A sprung belt carriage is built up on two like rods, one of which also serves as its pivot and turns 3° either way. From the bottom of its seat in the motor mount, in mm: the seat is 16.05 across and 3 deep, with an M6 screw from below; two dry bushes of 16.02 bore, in a housing 27 long over their flanges, follow from 3; a clamped bearing plate of 16.05 bore covers 30.3 to 38.3; and from 47.5 to 95 comes a stack of belt plates and spacers with 8.2 holes, whose last 2 mm has only a 5.5 hole for an M5 screw. A stalled belt pulls each rod sideways with up to 115 N at 89. The need is 300 a year.

The bushes want a smooth, slightly smaller journal, while the mount and bearing plate want a snug rod. So I start from ground 16 mm bar in 303 stainless and grind only the stretch from 3 to 30.3 mm down to 15.95 mm. That gives 0.07 mm of play in the bushes and 0.3 mm endways. Both rods get the journal, so they can't be mixed up.

At 47.5 mm the rod steps to an 8 mm nose, and the shoulder carries the belt plates. The nose ends at 92.4 mm, 0.6 mm short of the last plate. The end screw therefore clamps the stack and not the rod.

The stalled belt bends the nose at the shoulder: 115 × 41 / 50 = 94 MPa, about half the steel's yield strength, without counting the stiffness of the clamped spacers.

The M6 thread is 15 mm deep. The M5 thread in the nose is 11 mm deep, with 1.5 mm of wall around it.

The part in FreeCAD (millimetres):

```python
"""Lower rod."""

import FreeCAD as App
import Part
from FreeCAD import Vector

PITCH = {3: 0.5, 4: 0.7, 5: 0.8, 6: 1, 8: 1.25, 10: 1.5, 12: 1.75, 16: 2}
PLATE = 12
FRONT_Y = 27
LOWER_Y = FRONT_Y + PLATE
BUSH_WALL = 1
END_FLOAT = 0.3
ROD_D = 16
ROD_NOSE = 8
ROD_TAPS, ROD_SUNK = (15, 11), 3  # the rods stand in seats that are bored with the motor's
BELT_COVER_T = 2
BELT_ROOM = 8.5
CARRIER_T = 3
COVER_YS = (-24, 10)
ROOM_YS = [y + BELT_COVER_T + BELT_ROOM for y in COVER_YS]
CARRIER_YS = [y + CARRIER_T for y in ROOM_YS]
ROD_END = COVER_YS[0] + BELT_COVER_T + 0.6  # short of the cover, so that the end screw clamps the stack
RAIL_H = 28
SLIDE_Y = LOWER_Y + RAIL_H
ROCK_T = 25
LOWER_MOUNT_Y = SLIDE_Y + BUSH_WALL
ROCK_JOURNAL, ROCK_JOURNAL_ZS = ROD_D - 0.05, (ROD_SUNK, ROD_SUNK + ROCK_T + 2 * BUSH_WALL + END_FLOAT)  # ground, with 0.07 of play in the bushes


def drill(z, d, depth):
    """A drilled hole from height z, upwards if depth is positive."""
    return Part.makeCylinder(d / 2, abs(depth), Vector(0, 0, z), Vector(0, 0, 1 if depth > 0 else -1))


def tap(z, m, depth, way):
    return drill(z, m, way * depth).fuse(drill(z, m - PITCH[m], way * (depth + 3 * PITCH[m]))).removeSplitter()


def turned(*profile):
    """A piece of revolution about z from its (radius, z) corners."""
    points = [Vector(r, 0, z) for r, z in profile]
    face = Part.Face(Part.makePolygon(points + points[:1]))
    return face.revolve(Vector(0, 0, 0), Vector(0, 0, 1), 360)


def make_ring(bore, outside, length):
    return Part.makeCylinder(outside / 2, length).cut(Part.makeCylinder(bore / 2, length))


def rod(mount_y):
    """z = 0 stands in the mount."""
    step, tip = mount_y + ROD_SUNK - CARRIER_YS[1], mount_y + ROD_SUNK - ROD_END
    r, nose = ROD_D / 2, ROD_NOSE / 2
    return (
        turned((0, 0), (r - 0.5, 0), (r, 0.5), (r, step - 0.5), (r - 0.5, step), (nose, step), (nose, tip - 0.4), (nose - 0.4, tip), (0, tip))
        .cut(tap(0, 6, ROD_TAPS[0], 1))
        .cut(tap(tip, 5, ROD_TAPS[1], -1))
    )


start, end = ROCK_JOURNAL_ZS
result = rod(LOWER_MOUNT_Y).cut(make_ring(ROCK_JOURNAL, ROD_D + 1, end - start).translated(Vector(0, 0, start)))
Part.show(result)
```
